Surplus nitrogen must begin to leave a dry cabinet at below 100 Pa, and room air must never flow back. A loose 6 mm polypropylene ball of 0.10 g does both by its weight. This part houses it upright.

It mounts behind a 12 mm wide plastic lip on the cabinet's side. Datum: the 5 mm gas port in the lip's rear face.

- The cabinet wall lies 6 mm to one side of the port's axis.
- M3 x 20 screws enter the lip 7 mm below and 23 mm above the port, and need 7 mm of thread there.
- An O-ring, 6 mm bore and 1 mm cord, seals round the port.
- A plug closes the top and stops the ball. Its 7.9 mm spigot is 9 mm long under an 11 mm head, and the upper screw crosses it 4 mm below the head.

Up to 9 L/min passes, at under 0.3 kPa in the cabinet. The bench is 28 mm below the port. 400 a year.

The seat diameter sets the opening pressure. On 4.3 mm, the ball's 0.001 N over 14.5 mm² lifts at 69 Pa. Full flow takes more: 9 L/min runs through the throat at 10 m/s, a velocity pressure of 62 Pa, and the turns, the ball and the two open vents cost by estimate four times that, about 0.25 kPa.

The body is a 12 x 13 x 38 mm acetal block, milled because 400 a year does not justify a mould. The 13 mm depth leaves each M3 x 20 screw 7 mm for the lip. Gas enters by a 5 mm duct and turns up the 4.3 mm throat. The ball sits on the throat's edge, in the cone that the 8 mm drill leaves. Stock drills make these bores.

Round the 6 mm ball the 8 mm bore leaves 22 mm², more than the throat, so the bore does not choke the flow. The ball can rise 6 mm before it meets the plug. Two 4 mm vents open to the rear at different heights, because the ball could cover one. At full flow that is not enough: the other vent then runs at up to 12 m/s, and its velocity pressure rises from 21 to 83 Pa. A drilled hole loses about 1.7 times that, so the cabinet sees 0.1 kPa more, about 0.35 kPa, which misses the 0.3 kPa limit. A third 4 mm vent must be added, midway in height between these two, in the side away from the cabinet wall, so that two stay open.

A recess 8 mm wide and 0.75 mm deep squeezes the 1 mm O-ring by a quarter. The upper screw also locks the plug.

The part in OpenSCAD (millimetres):

```openscad
// Relief body. The origin is the middle of its underside, z is up and +y is to the rear.
// The brief's datum, the gas port, lies at [0, -6.5, 11].

$fn = 96;

M3_CLEAR = 3.4;
RELIEF_W = 12;
RELIEF_D = 13;
RELIEF_H = 38;
SEAT_D = 4.3;
PORT_Z = 11;
RELIEF_SCREW_ZS = [4, 34];
VENT_D = 4;
VENT_ZS = [21.5, 26.5];  // two vents, as the ball could cover one
BALL_BORE = 8;
BORE_DEPTH = 19;
RING_SEAT = 8;
RING_DEPTH = 0.75;
DUCT_D = 5;
THROAT_DEPTH = RELIEF_H - PORT_Z + 1;
POINT = 1 / tan(59);
eps = 0.01;

// What a twist drill takes out below z = 0.
module blind_hole(d, depth) {
    rotate_extrude()
        polygon([
            [0, eps],
            [0, -depth - d / 2 * POINT],
            [d / 2, -depth],
            [d / 2, eps]
        ]);
}

difference() {
    translate([-RELIEF_W / 2, -RELIEF_D / 2, 0])
        cube([RELIEF_W, RELIEF_D, RELIEF_H]);

    translate([0, 0, RELIEF_H]) {
        blind_hole(BALL_BORE, BORE_DEPTH);
        blind_hole(SEAT_D, THROAT_DEPTH);
    }

    translate([0, -RELIEF_D / 2, PORT_Z])
        rotate([90, 0, 0]) {
            blind_hole(DUCT_D, RELIEF_D / 2);
            translate([0, 0, -RING_DEPTH])
                cylinder(d = RING_SEAT, h = RING_DEPTH + eps);
        }

    for (z = VENT_ZS)
        translate([0, 0, z])
            rotate([-90, 0, 0])
                cylinder(d = VENT_D, h = RELIEF_D / 2 + eps);

    for (z = RELIEF_SCREW_ZS)
        translate([0, 0, z])
            rotate([-90, 0, 0])
                cylinder(d = M3_CLEAR, h = RELIEF_D + 2 * eps, center = true);
}
```
